- Two of these carry a 50 kg open-frame transformer in a ventilated cabinet, one under each end of its flat core. We need 3,000 a year.
- Core above: 180 mm wide, held by two M10 bolts 120 mm apart, each 60 mm from the centre line. Under the part each bolt has a 30 mm washer, a spring washer and a nut; its end reaches up to 25.5 mm below the core.
- An insulating sleeve, 13 mm outside, surrounds each bolt in the core and must stand on the part.
- Cabinet floor: two M8 screws 204 mm apart, on the same line as the bolts, driven from above. The two parts stand 240 mm apart.
- The coils hang 33 mm below the core and want at least 10 mm of air beneath. Their ledges come within 22.5 mm of the bolt line.
- Earthing: an M5 screw enters from one long side of the unit, 15 mm above the floor and 7.5 mm behind the bolt line on both parts.

The rail has to lift the core, take its bolts and reach the floor screws, all on one line. A single strip of 4 mm S235, 35 mm wide, does this as a hat: laser cut, bent four times and zinc plated.

- **Height 44 mm:** this leaves 11 mm of air under the coils.
- **Hat 166 mm wide:** the 30 mm washers need flat steel out to 75 mm from the centre. The 4 mm inside radius and 4 mm wall bring the outside to 83 mm.
- **Bolt holes 11 mm:** an M10 bolt passes, but the 13 mm sleeve rests on the rim.
- **Floor slots 14 x 9 mm:** they run along the unit's length, so an M8 screw has 3 mm of play either way there.
- **Strength:** each leg carries 500 / 4 = 125 N. With the floor pushing up at the screw, the top sees 125 N × 42 mm / 64 mm³ = 82 MPa beside the bolt hole, well below the 235 MPa yield.
- **Earth thread:** M5 tapped in the 4 mm leg gives five turns.

The model, in FreeCAD:

```python
"""Foot rail."""

import FreeCAD as App
import Part
from FreeCAD import Vector

LEG = 60
BOLT_X, BOLT_Y = 2 * LEG, LEG
RAIL_T, RAIL_R, RAIL_W, RAIL_H, RAIL_L, RAIL_HAT = 4, 4, 35, 44, 232, 166
FIX_Y, FIX_SLOT = 102, (14, 9)  # M8 screws on 204 x 240
RAIL_HOLE = 11
ACCESS_D, ACCESS_X = 19, 122  # key hole in the transformer's bracket, not in this rail; its rear edge gives BOND_X
EARTH_D = 5
BOND_X = ACCESS_X - ACCESS_D / 2
BOND_Z = 15


def slot(length, width, height):
    """A slot along x, centred on the origin, rising from z = 0."""
    r = width / 2
    c = length / 2 - r
    wire = Part.Wire([
        Part.LineSegment(Vector(-c, -r, 0), Vector(c, -r, 0)).toShape(),
        Part.Arc(Vector(c, -r, 0), Vector(c + r, 0, 0), Vector(c, r, 0)).toShape(),
        Part.LineSegment(Vector(c, r, 0), Vector(-c, r, 0)).toShape(),
        Part.Arc(Vector(-c, r, 0), Vector(-c - r, 0, 0), Vector(-c, -r, 0)).toShape(),
    ])
    return Part.Face(wire).extrude(Vector(0, 0, height))


# hat profile, with sharp bends
end, outer, inner = RAIL_L / 2, RAIL_HAT / 2, RAIL_HAT / 2 - RAIL_T
profile = [
    (-end, 0), (-inner, 0), (-inner, RAIL_H - RAIL_T), (inner, RAIL_H - RAIL_T), (inner, 0), (end, 0),
    (end, RAIL_T), (outer, RAIL_T), (outer, RAIL_H), (-outer, RAIL_H), (-outer, RAIL_T), (-end, RAIL_T),
]
points = [Vector(-RAIL_W / 2, y, z) for y, z in profile]
rail = Part.Face(Part.makePolygon(points + points[:1])).extrude(Vector(RAIL_W, 0, 0))

# round the bends: RAIL_R inside, RAIL_R + RAIL_T outside
bends = [e for e in rail.Edges if abs(e.CenterOfMass.x) < 0.01 and abs(e.CenterOfMass.y) < end - 1]
outside = [e for e in bends if e.CenterOfMass.z < 1 or e.CenterOfMass.z > RAIL_H - 1]
rail = rail.makeFillet(RAIL_R + RAIL_T, outside)
inside = [
    e for e in rail.Edges
    if abs(e.CenterOfMass.x) < 0.01
    and min(abs(e.CenterOfMass.y - s * y) for s in (-1, 1) for y in (inner, outer)) < 0.01
    and min(abs(e.CenterOfMass.z - z) for z in (RAIL_T, RAIL_H - RAIL_T)) < 0.01
]
rail = rail.makeFillet(RAIL_R, inside)

holes = []
for side in (-1, 1):
    holes.append(slot(*FIX_SLOT, RAIL_H).translated(Vector(0, side * FIX_Y, 0)))
    holes.append(Part.makeCylinder(RAIL_HOLE / 2, RAIL_H, Vector(0, side * BOLT_Y, 0)))
holes.append(Part.makeCylinder(
    EARTH_D / 2, 3 * RAIL_T, Vector(BOND_X - BOLT_X, outer - 2 * RAIL_T, BOND_Z), Vector(0, 1, 0)))
rail = rail.cut(holes)

result = rail
Part.show(result)
```
